This is the lowest part of a lift-out test tube rack and stands on the floor of a glass tank, whose walls must keep it within 2 mm of centre. The floor measures 251.4 x 71.4 mm with a 5 mm radius where it meets the walls, and the tank widens to 254 x 74 mm at the rim; from the floor's centre, three 10 mm posts stand at (-100, 4), (0, -4) and (100, 4) mm, y to the back, each tapped M4 to 9.5 mm deep for a 16 mm countersunk screw from below, and a bolt head 22 mm across stands 8 mm out of the front wall at x = 110 mm, 17 mm up. Each of the 500 made a year is lowered in and lifted out by the posts with about 8 N on it, must not scratch the glass or go in the wrong way round, and may be splashed with water, alcohols or acetonitrile.

The tank's walls locate this plate, so its outline does most of the work. It is routed from 8 mm PP sheet, which stands the solvents and is softer than glass, and it lies underside up so that chamfer and countersinks come in the same set-up.

At 248 x 68 mm it has 1.7 mm a side at the floor. A 4 mm chamfer round the underside leads it into the tank and clears the floor's radius: with the plate central, its flat begins 1.7 + 4 = 5.7 mm from the wall, and the radius ends at 5. Above the chamfer, 4 mm of upright edge remains.

The front right corner is cut away by 9.5 mm, so the plate passes the 8 mm bolt head with 1.5 mm to spare even when it rubs along the front wall. Put in back to front, the full corner lands on the head and the rack stops.

The countersinks take the screw heads 0.3 mm below the surface, off the glass. Each screw then reaches 16.3 - 8 = 8.3 mm into its post.

The part in FreeCAD (millimetres):

```python
"""Rack base."""

import FreeCAD as App
import Part
from FreeCAD import Vector

SCREW_D = 4
RACK_L, RACK_W, RACK_T, RACK_R = 248, 68, 8, 6  # the tank's glass walls locate the plate
CUT_X, CUT_DEPTH = 74, 9.5  # deeper than the bolt head stands out of the front wall, so it passes even with the rack against the wall
RACK_LEAD = 4  # chamfer under the rack base: leads it in and clears the floor's fillet
POST_X = 100
POST_Y = 4
POST_SCREW_HEAD = 8.96
POST_SCREW_SUNK = 0.3
POST_SCREW_HOLE = 4.5
POSTS = [(-POST_X, POST_Y), (0, -POST_Y), (POST_X, POST_Y)]


def taper(d0, z0, z1, slope):
    """A cone of diameter d0 at z0 that grows by slope a mm toward z1."""
    height = abs(z1 - z0)
    return Part.makeCone(d0 / 2, (d0 + slope * height) / 2, height, Vector(0, 0, z0), Vector(0, 0, z1 - z0))


def ends(part, which):
    """The edges at the lowest (0) or highest (-1) end."""
    z = (part.BoundBox.ZMin, part.BoundBox.ZMax)[which]
    return [e for e in part.Edges if abs(e.CenterOfMass.z - z) < 0.001]


def rack_outline():
    points = [
        Vector(-RACK_L / 2, -RACK_W / 2),
        Vector(CUT_X - CUT_DEPTH, -RACK_W / 2),
        Vector(CUT_X, CUT_DEPTH - RACK_W / 2),
        Vector(RACK_L / 2, CUT_DEPTH - RACK_W / 2),
        Vector(RACK_L / 2, RACK_W / 2),
        Vector(-RACK_L / 2, RACK_W / 2),
    ]
    return Part.Face(Part.makePolygon(points + points[:1]))


plate = rack_outline().extrude(Vector(0, 0, RACK_T))
plate = plate.makeFillet(RACK_R, [e for e in plate.Edges if e.BoundBox.ZLength > RACK_T / 2])
plate = plate.makeChamfer(RACK_LEAD, ends(plate, 0))
for x, y in POSTS:
    hole = Part.makeCylinder(POST_SCREW_HOLE / 2, RACK_T, Vector(x, y, 0))
    head = taper(POST_SCREW_HEAD + 2 * POST_SCREW_SUNK, 0, SCREW_D, -2).translated(Vector(x, y, 0))
    plate = plate.cut(hole).cut(head)

result = plate
Part.show(result)
```
